This is the horizontal member of a swinging leg on a small wooden walking robot. Measure from the hip, a vertical axis.

- At 0 it holds a bearing bush, 5.08 mm outside and 3.1 mm long under a thin 10 mm flange on top. The bush must not turn in it.
- At 15 mm an M3 bolt is locked upright in it and swings the leg. A link pushes the bolt 22.5 mm below the arm's mid-height, with 13.5 N when the servo stalls and one foot is held.
- At 55 mm it meets the inner face of an upright, 12 x 3 mm, whose top is flush with its own.
- A 3 mm thick brace fills the corner below, with a tongue 1 mm high over the last 9 mm.

The foot is 56.5 mm out and 47.5 mm below. It carries 1.35 N and drags on the floor with as much in any direction, or is held sideways with 3.6 N while the servo stalls. Make 120 a year, light and cheap.

Pine strip, 12 x 3 mm, matches the upright and costs next to nothing. The piece is 61 mm long: 55 to the upright and 6 past the hip, so the bush has wood all round.

The bush's hole is 5 mm, a 0.08 mm press, with 3.5 mm of wood on each side. The bolt's hole is 3.2 mm.

The foot's weight and drag bend the arm little: at the bush's hole, where the least wood is left, 1.35 x (56.5 + 47.5) = 140 N mm on 7 x 3²/6 = 10.5 mm³, or 13.4 N/mm² along the grain. Twist from a held foot is worse, 3.6 x 47.5 = 171 N mm from the foot to the bolt, or 3.6 x 171/(8.8 x 3²) = 7.8 N/mm² in shear at the bolt's hole. Between bolt and hip the link's push reverses it, to 13.5 x 22.5 - 171 = 133 N mm, or 3.8 x 133/(7 x 3²) = 8.0 N/mm² at the bush's hole. That is near what pine takes, so the strip should be free of knots.

A groove 3.1 wide and 1 deep underneath takes the brace's tongue and runs out at the end. Holes and groove are cut from below in one set-up after sawing.

The part in build123d (millimetres):

```python
"""Corner arm. Origin on the hip; the groove underneath takes the gusset."""

from build123d import *

STRIP_T = 3
LEG_W = 12
PIVOT_HOLE = 3.2
PLAY = 0.1  # by which the groove is wider than the tongue
GROOVE_W, GROOVE_DEEP = STRIP_T + PLAY, 1  # glue groove
DRIVE_R = 15  # hip to drive bolt
KNEE_R = 55  # hip to the upright's inner face
TONGUE_L = 9
HIP_SEAT = 5
ARM_HOLES = [(0, HIP_SEAT), (DRIVE_R, PIVOT_HOLE)]


def strip(start, end, width, holes=(), thickness=STRIP_T):
    """A length of planed strip along x, on z = 0, with holes (x, diameter) on its centre line."""
    with BuildPart() as piece:
        with BuildSketch():
            with Locations(((start + end) / 2, 0)):
                Rectangle(end - start, width)
            for x, d in holes:
                with Locations((x, 0)):
                    Circle(d / 2, mode=Mode.SUBTRACT)
        extrude(amount=thickness)
    return piece.part


def grooved(blank, start, end, face):
    """A strip with a round-ended glue groove along its centre line, in the face at that height."""
    with BuildPart() as piece:
        add(blank)
        with BuildSketch(Plane.XY.offset(face)):
            with Locations(((start + end) / 2, 0)):
                SlotCenterToCenter(end - start, GROOVE_W)
        extrude(amount=GROOVE_DEEP, both=True, mode=Mode.SUBTRACT)
    return piece.part


blank = strip(-LEG_W / 2, KNEE_R, LEG_W, ARM_HOLES)

result = grooved(blank, KNEE_R - TONGUE_L, KNEE_R + STRIP_T, 0)
```
